Up to four cables, each anywhere from 3 to 9 mm, enter a drive's connector box through this part. The customer decides which places to use, and unused ones must stay tight. IP54, air up to 50 °C. Cable pull is taken by ties inside the box.

Datum: the wall's outer face, the notch's centre line, and heights from the drive's underside. The box wall is 3 mm thick and has a notch open at the top, at height 86. The notch is 38.4 mm wide at its bottom, height 62.8, with 3 mm corner radii, and each side flares 1°. Along its edge runs a tongue, flush with the outer face, 2 mm thick at the top and 2.3 mm at the notch's bottom, with a recess 1.5 mm wide behind it. The part slides down onto this tongue and the lid shuts it in.

The motor's top is at height 57.2, and nothing may stand out more than 15 mm. Each drive has two, so 10,000 a year.

One piece has to seal a notch and any mix of cables, so it is moulded in EPDM.

Each place is a closed cone of five steps, from 10.5 down to 4.5 mm outside, with a 0.9 mm wall. The customer cuts it at the step that grips the cable. Uncut, it stays shut. Four cones side by side would take 42 mm, more than the notch, so they are staggered at heights 69.2 and 77.5. The whole part stands out 9.5 mm.

A 2.2 mm face plate outside and a 1 mm lip inside leave a 2 mm groove for the tongue. At the bottom, where the tongue is 2.3 mm thick, it bends the soft lip back by 0.3 mm. In the groove a bead 1.15 mm high is squeezed by 0.25 mm all round the notch. A narrow bead lets the part slide in by hand, where a full-width fit would drag. The groove is formed by a slide that draws downward.

CAD program (build123d, mm):

```python
"""Cable entry. Its own x runs along the wall, y up, z outward from the wall's face."""

from math import radians, tan
from build123d import *

STOCK = 0.4  # the notch's outline runs this far past the wall's top, where the part is then trimmed
HOUSING_H = 86
ENTRY_W, ENTRY_Z, ENTRY_TOP, ENTRY_T, ENTRY_R, ENTRY_OUT = 47.8, 58.6, 88.2, 2.2, 5, 9.5
CONES = [(-13, 69.2), (-4.8, 77.5), (4.8, 69.2), (13, 77.5)]
CONE_STEPS, CONE_WALL = (10.5, 9, 7.5, 6, 4.5), 0.9
NECK_W, NECK_Z, TONGUE, LIP, LIP_T = 38.4, 62.8, 2, 1.4, 1
BEAD_W, BEAD_H, BEAD_SQUEEZE = 1.1, 1.15, 0.25  # seals round the notch


def slope(length, angle):
    return length * tan(radians(angle))


def anticlockwise(points):
    area = sum(a[0] * b[1] - a[1] * b[0] for a, b in zip(points, [*points[1:], points[0]]))
    return list(points if area > 0 else points[::-1])


def outline(points, plane=Plane.XY):
    """A polygon; a third number rounds that corner."""
    with BuildSketch(plane) as sketch:
        Polygon(*[p[:2] for p in anticlockwise(points)], align=None)
        for x, y, radius in (p for p in points if len(p) > 2):
            fillet(sketch.vertices().sort_by_distance((x, y, 0))[0], radius)
    return sketch.sketch


def section(*points):
    """Half a section (radius, z), to be revolved."""
    return outline(points, Plane.XZ)


HOUSING_TOP = HOUSING_H + STOCK


def entry_u(grow):
    """The notch that takes a cable entry, open at the top and drafted 1 degree."""
    half, bottom, top = NECK_W / 2 + grow, NECK_Z - grow, HOUSING_TOP
    flare = slope(top - bottom, 1)
    return [(-half - flare, top), (-half, bottom, 3 + grow), (half, bottom, 3 + grow), (half + flare, top)]


step = (ENTRY_OUT - ENTRY_T) / len(CONE_STEPS)
stairs = [(d / 2 - 0.05 * end, ENTRY_T + (k + end) * step) for k, d in enumerate(CONE_STEPS) for end in (0, 1)]
inner = [(r - CONE_WALL, z - CONE_WALL) for r, z in stairs[1:]]
back = -TONGUE - LIP_T
with BuildPart() as cone:
    revolve(section((0, ENTRY_T), *stairs[:-1], (*stairs[-1], 0.5), (0, ENTRY_OUT)), Axis.Z)
with BuildPart() as hollow:
    revolve(section((0, back), (inner[0][0] + 0.1, back), *inner, (0, inner[-1][1])), Axis.Z)
with BuildPart() as entry:
    extrude(outline(entry_u(BEAD_SQUEEZE)), -BEAD_W)
    extrude(outline(entry_u(BEAD_SQUEEZE - BEAD_H)), -TONGUE)
    extrude(outline(entry_u(LIP), Plane.XY.offset(-TONGUE)), -LIP_T)
    split(bisect_by=Plane.XZ.offset(-HOUSING_H), keep=Keep.TOP)
    half = ENTRY_W / 2
    extrude(outline([(-half, ENTRY_TOP, 1.2), (-half, ENTRY_Z, ENTRY_R), (half, ENTRY_Z, ENTRY_R), (half, ENTRY_TOP, 1.2)]), ENTRY_T)
    fillet(entry.faces().sort_by(Axis.Z)[-1].edges(), 0.5)
    with Locations(*CONES):
        add(cone.part)
        add(hollow.part, mode=Mode.SUBTRACT)

result = entry.part
```
